- Leads a robot's cable bundle, about 13 mm thick, up through the hollow drive of its column. The bundle must never touch the spinning shaft.
- Datum: top of the shoulder's deck, on the column axis. The tube is fixed there and turns with the shoulder, ±170°.
- Deck: 8 mm thick, with a 33 mm bore and two M3 threads on a 41 mm circle.
- Heads of other screws stand round the bore; their inner edges lie at 24.5 mm radius.
- Hollow shaft with its pulley: 32 mm bore, from 9 to 61 mm below the datum, at up to 5,670 rpm.
- Motor plate: from 71 to 75.8 mm below the datum, with a 32 mm wide slot. The cables must be shielded from its edges too.
- Goes in from above. 1,500 a year.

The cables slide and twist in this tube, so I want a smooth, slippery material. It is turned from acetal bar, and the two screw holes are then drilled.

The shaft's bore is 32 mm. A 30 mm outside leaves 1 mm all round, and a 25 mm bore leaves a 2.5 mm wall and ample room for a 13 mm bundle.

A spigot of 32.85 mm centres the tube in the deck. It is larger than the tube, so the whole length drops in from above. The collar is 2 mm thick and 48 mm across, which stays 0.5 mm inside the neighbouring screw heads.

The tube is 78 mm long over the collar and ends 76 mm below the deck's top. That is just past the motor plate, so the bundle meets no sheet edge. The upper mouth has a 1.5 mm chamfer, where the cables bend away.

The model, in FreeCAD:

```python
"""J1 guide tube."""

import FreeCAD as App
import Part
from FreeCAD import Vector

CLEAR = {3: 3.4}
TUBE_PLAY = 0.15
SHOULDER_DECK = 8
J1_TUBE, J1_TUBE_PCD = (30, 25, 48, 33, 78), 41  # outside, bore, collar, spigot, length


def eased(outline, size):
    """An outline of radii and heights that runs anticlockwise, with a chamfer on each outside edge."""
    points = []
    for a, b, c in zip(outline[-1:] + outline, outline, outline[1:] + outline[:1]):
        back = Vector(a[0] - b[0], a[1] - b[1], 0).normalize()
        on = Vector(c[0] - b[0], c[1] - b[1], 0).normalize()
        if on.cross(back).z > 0.99:
            points += [(b[0] + size * way.x, b[1] + size * way.y) for way in (back, on)]
        else:
            points.append(b)
    return points


def tube_outline(tube, wall):
    """A cable guide that is centred in a wall by its spigot; its collar is screwed down on z = 0."""
    outside, bore, collar, spigot, length = tube
    spigot, end = spigot - TUBE_PLAY, COLLAR - length
    return eased([
        (bore / 2, end),
        (outside / 2, end),
        (outside / 2, 0.5 - wall),
        (spigot / 2, 0.5 - wall),
        (spigot / 2, 0),
        (collar / 2, 0),
        (collar / 2, COLLAR),
        (bore / 2 + 1.5, COLLAR),
        (bore / 2, COLLAR - 1.5),
    ], 0.4)


COLLAR = 2

points = [Vector(r, 0, z) for r, z in tube_outline(J1_TUBE, SHOULDER_DECK)]
profile = Part.Face(Part.makePolygon(points + points[:1]))
piece = profile.revolve(Vector(0, 0, 0), Vector(0, 0, 1), 360)

# screw holes
for x in (J1_TUBE_PCD / 2, -J1_TUBE_PCD / 2):
    piece = piece.cut(Part.makeCylinder(CLEAR[3] / 2, COLLAR + 1, Vector(x, 0, -0.5)))

result = piece
Part.show(result)
```
